A cabinet's side panel, 1.5 mm mild steel sheet, must stay against the frame with no screw visible on its face. Several of these parts sit on its inside and catch frame members when the panel is lowered; to take it off, a technician lifts it by up to 15 mm and pulls it away. Seen from the surface the part is fixed to, the member's far face lies 25 mm inward, and its top edge is the height datum. Since the frame is welded, the member may lie 1 mm further in or 2 mm higher than that. The panel's weight rests elsewhere, so the part only resists an outward pull. It is painted together with the panel. A year's production takes 480.

With no weight to carry, a light strip is enough: 1.5 mm DC01, the panel's own material, so that it spot-welds evenly and takes the same powder coat. It is laser cut and folded twice into a hook 60 mm wide.

The welded leg rises to 30 mm above the member's top edge. Above the bend's outer radius, that leaves a flat 25 mm high for the spot welds.

The bridge passes 2 mm over the member and the lip's inner face stands 26 mm in, 1 mm clear of it. That is just the scatter of the frame, so the hook neither jams nor rattles far. The lip hangs 12 mm below the top edge. A lift of 14 mm frees it even where the member lies 2 mm high, and 15 are allowed.

The model, in FreeCAD:

```python
"""Panel hook."""

import math

import FreeCAD as App
import Part
from FreeCAD import Vector

SKIN = 1.5  # covers
TUBE_W = 25
HOOK_PLAY, HOOK_RISE = 1, 2  # room beside and over the rail, for the scatter of a welded frame


def rounded(points, radii):
    """Edges of an open line through the points, with its corners rounded to the radii."""
    edges = []
    start = points[0]
    for before, corner, after, radius in zip(points, points[1:], points[2:], radii):
        a = (corner - before).normalize()
        b = (after - corner).normalize()
        half = a.getAngle(b) / 2
        setback = radius * math.tan(half)
        first = corner - a * setback
        middle = corner + (b - a).normalize() * (radius / math.cos(half) - radius)
        last = corner + b * setback
        edges.append(Part.LineSegment(start, first).toShape())
        edges.append(Part.Arc(first, middle, last).toShape())
        start = last
    edges.append(Part.LineSegment(start, points[-1]).toShape())
    return edges


def fold(points, t, r=None):
    """Section of a folded sheet. The points follow one face, the metal lies to their left; r is the inside radius, t if left out."""
    r = r or t
    spots = [Vector(*p) for p in points]
    ways = [(b - a).normalize() for a, b in zip(spots, spots[1:])]
    lefts = [Vector(-w.y, w.x, 0) for w in ways]
    others = [p + (a + b) * (t / (1 + a.dot(b))) for p, a, b in zip(spots, [lefts[0], *lefts], [*lefts, lefts[-1]])]
    turns = [a.cross(b).z > 0 for a, b in zip(ways, ways[1:])]
    near = rounded(spots, [r + t if left else r for left in turns])
    far = rounded(others, [r if left else r + t for left in turns])
    end = Part.LineSegment(spots[-1], others[-1]).toShape()
    start = Part.LineSegment(others[0], spots[0]).toShape()
    return Part.Face(Part.Wire([*near, end, *far[::-1], start]))


reach = TUBE_W
rise = HOOK_RISE
lip = 12

section = fold([(0, 30), (0, rise), (reach + HOOK_PLAY, rise), (reach + HOOK_PLAY, -lip)], SKIN)
section.rotate(Vector(0, 0, 0), Vector(1, 0, 0), 90)
section.translate(Vector(0, -30, 0))
hook = section.extrude(Vector(0, 60, 0))

result = hook
Part.show(result)
```
